- Domed top cover of a patrol robot's body. Datum: robot's centre at floor level, front is -y.
- Lower edge at z 630 meets shells 380 × 476, corners R88 front, R78 rear, bowed R900 front, R1800 sides, R1200 rear.
- Neck at (0,45): 102 mm gasket under the cover at z 897, four M4 on an 88 circle, 50 mm tube passing.
- Two 70 mm pipe collars with 76 mm sleeves: (±62,130), ending near z 900.
- Screen pedestal, upright: 228 wide, y -183 to -36, corners R12 and R55.
- Front light panel: 324 wide, up to z 790, upper corners R116.
- Rear hatch: 200 wide, up to z 700.
- Six 22 mm buttons facing rearward, (x,z): (±95,800), (±50,800), (0,800), (0,840).
- Speaker and fan, one each side, 56 mm openings at y=-87, z 694.
- Shelf inside, 340 × 380, at z 756.
- Wiped daily; ozone mist. 40 a year.

A dome this large at 40 a year suits vacuum forming: one form, 8 mm ABS sheet, then routing, drilling and white paint. The wall is drawn 3 mm thick, and forming stretches the sheet: about 0.17 m² of footprint becomes 0.44 m² of skin, 2.6 times as much. So 8 mm ends at 3 mm on average, where a 3 mm sheet would end at little over 1 mm.

The form decides the shape. Everything narrows upward, and the walls lean at least 1.5 degrees, so the cover lifts off. The front falls away most, which leaves a slope for the screen pedestal. The rear stays steep longest, so the buttons face the person behind. The top ends in a flat about 170 wide, because the neck's gasket needs a level seat.

All openings are cut after forming. The pedestal's is 0.8 mm larger all round, for a bead of sealant. The front panel gets a 0.3 mm seam. The button holes are 22.3 mm and follow the slope.

Sound and air pass through fields of 6 mm holes on both sides. They are staggered, with 8.2 mm between centres, so 2.2 mm of plastic remains between neighbours.

The model, in FreeCAD:

```python
"""Shoulder."""

import math
import FreeCAD as App
import Part
from FreeCAD import Vector

WALL = 3
SEAM = 0.3
PLAN = (190, -238, 238, 88, 78)  # half width, front, rear, front and rear corner radius
BOWS = (900, 1800, 1200)  # radii of the front, the sides and the rear
HALF, FRONT, REAR = PLAN[:3]
HIGH_SEAM = 630
TOP_Z = 900
SHOULDER_FALL, SHOULDER_CORNERS = ((102, 3.2), (198, 2.4), (78, 4.4)), (0.25, 40)
DRAFT = 1.5
RING = (324, 194, 790, 104, 116)  # width, bottom, top, lower and upper corner radius
GRILLE, GRILLE_PITCH, GRILLE_COUNT, GRILLE_HOLE = (-87, 694), (6.2, 5.3), (8, 10), 6
GRILLE_BARS = ((0, -5, 5), (8, -5, -1), (-8, 1, 5))  # diagonal, first and last column
HATCH_HALF = 100
HATCH_Z = (70, 700)
NECK_Y, NECK_HOLE, NECK_SCREW_PCD = 45, 70, 88
MIST = (62, 130)
FILLER = (-62, 130)
COLLAR_D = 76
POD = (228, -183, -36, 12, 55)  # width, front, rear, front and rear corner radius
POD_JOINT = 0.8
PANEL_HOLE = 22.3
ROOF_TOP = 756
BUTTONS_AT = [(-50, 800, 0.3), (95, 800, 0.85), (0, 800, 0.3), (50, 800, 0.3), (-95, 800, 0.85), (0, 840, 0.55)]
CLEAR = {2: 2.4, 3: 3.4, 4: 4.5, 5: 5.5, 6: 6.6}


def across(axis, u, v, at=0):
    """A point on the plane square to an axis; u and v are the other two coordinates, in the order x, y, z."""
    return {"x": Vector(at, u, v), "y": Vector(u, at, v), "z": Vector(u, v, at)}[axis]


def holes(axis, d, a, b, points):
    return [Part.makeCylinder(d / 2, b - a, across(axis, u, v, a), across(axis, 0, 0, 1)) for u, v in points]


def block(x0, x1, y0, y1, z0, z1):
    return Part.makeBox(x1 - x0, y1 - y0, z1 - z0, Vector(x0, y0, z0))


def oblong(axis, size, a, b, grow=0):
    """A prism, even about x = 0; size is its width, its two ends and their corner radii."""
    w, low, high, r_low, r_high = size
    x, low, high = w / 2 + grow, low - grow, high + grow
    r_low, r_high = r_low + grow, r_high + grow
    m_low, m_high = [r * (1 - math.sqrt(0.5)) for r in (r_low, r_high)]
    outline = [
        (-x + r_low, low), (x - r_low, low), (x - m_low, low + m_low),
        (x, low + r_low), (x, high - r_high), (x - m_high, high - m_high),
        (x - r_high, high), (-x + r_high, high), (-x + m_high, high - m_high),
        (-x, high - r_high), (-x, low + r_low), (-x + m_low, low + m_low),
    ]
    pts = [across(axis, u, v, a) for u, v in outline]
    pts.append(pts[0])
    edges = []
    for k in range(0, 12, 3):
        edges.append(Part.LineSegment(pts[k], pts[k + 1]).toShape())
        edges.append(Part.Arc(pts[k + 1], pts[k + 2], pts[k + 3]).toShape())
    return Part.Face(Part.Wire(edges)).extrude(across(axis, 0, 0, b - a))


def circle(pcd, count=4, at=(0, 0), phase=0.5):
    turns = [(k + phase) * math.tau / count for k in range(count)]
    return [(at[0] + pcd / 2 * math.cos(t), at[1] + pcd / 2 * math.sin(t)) for t in turns]


def shifted(points, at):
    return [(x + at[0], y + at[1]) for x, y in points]


def corners(half, low, high, r_low, r_high, bows, widest=0):
    """For the two corners on +x of a bowed outline: centre, radius, and the normals where it meets the end and the side."""
    side = Vector(half - bows[1], widest, 0)
    for centre, bow, r, way in ((Vector(0, low + bows[0], 0), bows[0], r_low, -1), (Vector(0, high - bows[2], 0), bows[2], r_high, 1)):
        span, u = (centre - side).Length, (centre - side).normalize()
        run = ((bows[1] - r) ** 2 - (bow - r) ** 2 + span ** 2) / (2 * span)
        corner = side + u * run + Vector(-u.y, u.x, 0) * (way * math.sqrt((bows[1] - r) ** 2 - run ** 2))
        yield corner, r, (corner - centre).normalize(), (corner - side).normalize()


def bowed(half, low, high, r_low, r_high, bows, widest=0):
    """An outline of four bowed sides and four round corners, all tangent."""
    a, b = [[c + n * r for n in (end, (end + side).normalize(), side)] for c, r, end, side in corners(half, low, high, r_low, r_high, bows, widest)]
    centre = Vector(half - bows[1], widest, 0)
    right = [*a, centre + ((a[2] + b[2]) * 0.5 - centre).normalize() * bows[1], *b[::-1]]
    loop = [Vector(-b[0].x, b[0].y, 0), *[Vector(-p.x, p.y, 0) for p in right[-2::-1]], Vector(0, low, 0), *right, Vector(0, high, 0)]
    return Part.Wire([Part.Arc(*(loop + loop)[k:k + 3]).toShape() for k in range(0, 16, 2)])


def dome(z0, z1, falls, tighten, swell, inset=0, steps=14):
    """Sections of the body's outline curling in from z0 to a flat end at z1.
    Its corners tighten by that share of the side's fall, and the front ones swell on the way."""
    height, way, lean, sections = abs(z1 - z0), math.copysign(1, z1 - z0), math.tan(math.radians(DRAFT)), []
    last = math.sin(math.radians(88))
    for k in range(steps + 1):
        h = math.sin(math.radians(88) * k / steps)
        fall = [lean * height * h / last + a * (1 - math.sqrt(1 - h ** n)) for a, n in falls]
        slope = [math.atan(lean + a * n * h ** (n - 1) * last / (2 * height * math.sqrt(1 - h ** n))) for a, n in falls]
        sink = 0 if k == 0 else 1 if k == steps else math.sin(sum(slope) / 3)
        side, front, rear = [f + inset * (1 - math.sin(s) * sink) / math.cos(s) for f, s in zip(fall, slope)]
        less = tighten * fall[0] + side - fall[0]
        outline = bowed(HALF - side, FRONT + front, REAR - rear, PLAN[3] - less + swell * math.sin(math.pi * h * h), PLAN[4] - less, [b - less for b in BOWS])
        sections.append(outline.translated(Vector(0, 0, z0 + way * (height * h / last - inset * sink))))
    return sections


def shoulder_body(inset=0):
    return Part.makeLoft(dome(HIGH_SEAM, TOP_Z, SHOULDER_FALL, *SHOULDER_CORNERS, inset), True, False, False, 8)


def on_shoulder(body, x, z):
    """The place of a button on the back of the shoulder: a point and the normal out of the wall."""
    ray = Part.makeLine(Vector(x, 0, z), Vector(x, REAR + 1, z))
    point = max([v.Point for v in body.common(ray).Vertexes], key=lambda p: p.y)
    face = min(body.Faces, key=lambda f: f.distToShape(Part.Vertex(point))[0])
    normal = face.normalAt(*face.Surface.parameter(point))
    return point, normal * math.copysign(1, normal.y)


def wall_holes(d, places, depth=10):
    return [Part.makeCylinder(d / 2, depth + 4, point - normal * depth, normal) for point, normal in places]


def grille_holes():
    nx, nz = GRILLE_COUNT
    cells = [(i, j) for i in range(-nx, nx + 1) for j in range(-nz, nz + 1) if (i + j) % 2 == 0 and abs(i + j) < nx + nz]
    open_cells = [(i, j) for i, j in cells if not any(j - i == bar and first <= i <= last for bar, first, last in GRILLE_BARS)]
    return shifted([(i * GRILLE_PITCH[0], j * GRILLE_PITCH[1]) for i, j in open_cells], GRILLE)


NECK_SCREWS = circle(NECK_SCREW_PCD, phase=0)

body = shoulder_body()
p = body.cut(shoulder_body(WALL))
p = p.cut(oblong("y", RING, FRONT - 1, 0, SEAM))
p = p.cut(oblong("z", POD, ROOF_TOP, TOP_Z + 1, POD_JOINT))
p = p.cut(holes("z", NECK_HOLE, ROOF_TOP, TOP_Z + 1, [(0, NECK_Y)]))
p = p.cut(holes("z", COLLAR_D, ROOF_TOP, TOP_Z + 1, [MIST, FILLER]))
p = p.cut(holes("z", CLEAR[4], ROOF_TOP, TOP_Z + 1, shifted(NECK_SCREWS, (0, NECK_Y))))
p = p.cut(block(-HATCH_HALF, HATCH_HALF, 0, REAR + 1, *HATCH_Z))
p = p.cut(wall_holes(PANEL_HOLE, [on_shoulder(body, x, z) for x, z, _ in BUTTONS_AT]))
p = p.cut(holes("x", GRILLE_HOLE, -HALF - 1, HALF + 1, grille_holes()))

result = p
Part.show(result)
```
